Where a 3 mm needle leaves the top of a small colour valve, an O-ring seals it, and something has to keep that ring in. The O-ring (3 x 2 mm) lies in a 6.35 mm bore, from 8 to 10.5 mm below the body's top face. Above it the body has a 7 mm bore, threaded M8 x 1 for the first 6.5 mm. The top face is about 13 mm across, with a flat cut 6 mm from the axis. A nut on the needle comes down to 9 mm above the face. The needle moves 3 mm at each shot, and liquid PVC or silicone stands below the ring at up to 6 bar. Users take the valve apart to clean it in solvent. The machine has 18 valves, so 2160 are made a year.

The ring should seal by its bore and not by how hard someone tightens the gland. The head therefore seats on the body's top face while the nose ends 7.8 mm down, 0.2 mm above the step over the ring. The nose is 6.6 mm in diameter, wider than the ring's 6.35 mm bore, so the ring cannot climb past it.

It is turned and threaded from 303 bar, which cuts well and stands solvent. The M8 x 1 thread is 3.5 mm long, with a relief under the head so that the head seats fully. The load is small: 6 bar on the ring's 24.6 mm² is 15 N.

A 3.4 mm bore clears the needle by 0.2 mm all round, too little for the ring to squeeze into. The hexagon, 10 mm across flats, is milled. Its corners reach 5.8 mm, inside the body's flat, and its 3 mm height leaves 6 mm under the needle's nut.

The part in build123d (millimetres):

```python
"""Valve gland."""

from build123d import *

CLEAR = {3: 3.4, 4: 4.5, 5: 5.5, 6: 6.6, 8: 9, 10: 11}  # ISO 273 medium
SUB = Mode.SUBTRACT
MIDDLE = [(0, 0)]
GLAND_DEPTH = 8
NEEDLE_D = 3


def span(size):
    """A size about the middle, or a pair from - to."""
    return sorted(size) if isinstance(size, tuple) else (-size / 2, size / 2)


def raise_sketch(sketch, plane, z, mode):
    low, high = span(z)
    extrude(plane.offset(low) * sketch, amount=high - low, dir=plane.z_dir, mode=mode)


def hexagon(flats, z, plane=Plane.XY, sides=6):
    with BuildSketch() as outline:
        RegularPolygon(flats / 2, sides, major_radius=False)
    raise_sketch(outline.sketch, plane, z, Mode.ADD)


def boss(d, z, at=MIDDLE, plane=Plane.XY, mode=Mode.ADD):
    low, high = span(z)
    with Locations(*[plane.location * Pos(x, y, (low + high) / 2) for x, y in at]):
        Cylinder(d / 2, high - low, mode=mode)


def holes(d, z, at=MIDDLE, plane=Plane.XY):
    boss(d, z, at, plane, SUB)


def turned(profile, mode=Mode.ADD):
    """A profile of (diameter, z) revolved about Z."""
    with BuildSketch(Plane.XZ) as section:
        Polygon(*[(d / 2, z) for d, z in profile], align=None)
    revolve(section.sketch, Axis.Z, mode=mode)


GLAND_FLATS, GLAND_HEAD, GLAND_NECK, GLAND_THREAD = 10, 3, 6.6, (-5, -1.5)
GLAND_PROFILE = [(GLAND_NECK, 0.2 - GLAND_DEPTH), (GLAND_NECK, GLAND_THREAD[0]), (8, GLAND_THREAD[0] + 0.7), (8, GLAND_THREAD[1]), (GLAND_NECK, GLAND_THREAD[1]), (GLAND_NECK, 0)]

with BuildPart() as gland:
    turned([(0, GLAND_PROFILE[0][1]), *GLAND_PROFILE, (0, 0)])
    hexagon(GLAND_FLATS, (0, GLAND_HEAD))
    holes(CLEAR[NEEDLE_D], (-GLAND_DEPTH, GLAND_HEAD))

result = gland.part
```
